Under the grinding head of a pepper mill, a ring burr sits in a round pocket and needs holding up from below, while ground pepper must fall freely past; the same part stops the burr spindle at the bottom of its travel. Measured from the burr's flat underside and the spindle's axis, the burr is 25 mm across with a 21.6 mm opening, the pocket is 39.4 mm across and 3 mm deep down to a wooden block, and two blind M2 threads lie 14.7 mm either side of the axis. The spindle's 3 mm end comes down on the axis under a spring force of 11 N, the surroundings are dry pepper dust, and 10,000 are needed a year.

The part has to be a floor with holes in it. I make it a flat disc, 38 mm across, stamped from 1 mm 304 stainless, which is safe with dry food and needs no plating. A 22 mm opening leaves a 1.5 mm ledge under the burr's rim. A strap 6.5 mm wide crosses the opening and catches the spindle; pepper falls through on both sides.

The strap spans 22 mm. With 11 N in the middle and free ends, the stress is 11 × 22 / 4 / (6.5 × 1² / 6) = 56 MPa. At half the thickness it would be four times that, about the yield point of soft 304.

The strap lies in line with the two 2.4 mm screw holes, so metal runs straight from screw to screw. The plate and a 1.6 mm screw head take 2.6 mm of the 3 mm depth. All corners in the openings have 1 mm radii for the punch.

CAD program (CadQuery, mm):

```python
"""Retainer. Z = 0 is its lower face; the burr's underside rests on the upper face, at z = 1."""

import cadquery as cq

RETAINER_D, RETAINER_T, RETAINER_OPEN_D, STRAP_W = 38, 1, 22, 6.5
RETAINER_SCREW_AT, RETAINER_HOLE = 14.7, 2.4

outlets = (
    cq.Workplane("XY")
    .circle(RETAINER_OPEN_D / 2)
    .extrude(RETAINER_T)
    .cut(cq.Workplane("XY").rect(RETAINER_D, STRAP_W).extrude(RETAINER_T))
    .edges("|Z")
    .fillet(1)
)

retainer = (
    cq.Workplane("XY")
    .circle(RETAINER_D / 2)
    .pushPoints([(RETAINER_SCREW_AT, 0), (-RETAINER_SCREW_AT, 0)])
    .circle(RETAINER_HOLE / 2)
    .extrude(RETAINER_T)
    .cut(outlets)
)

result = retainer
```
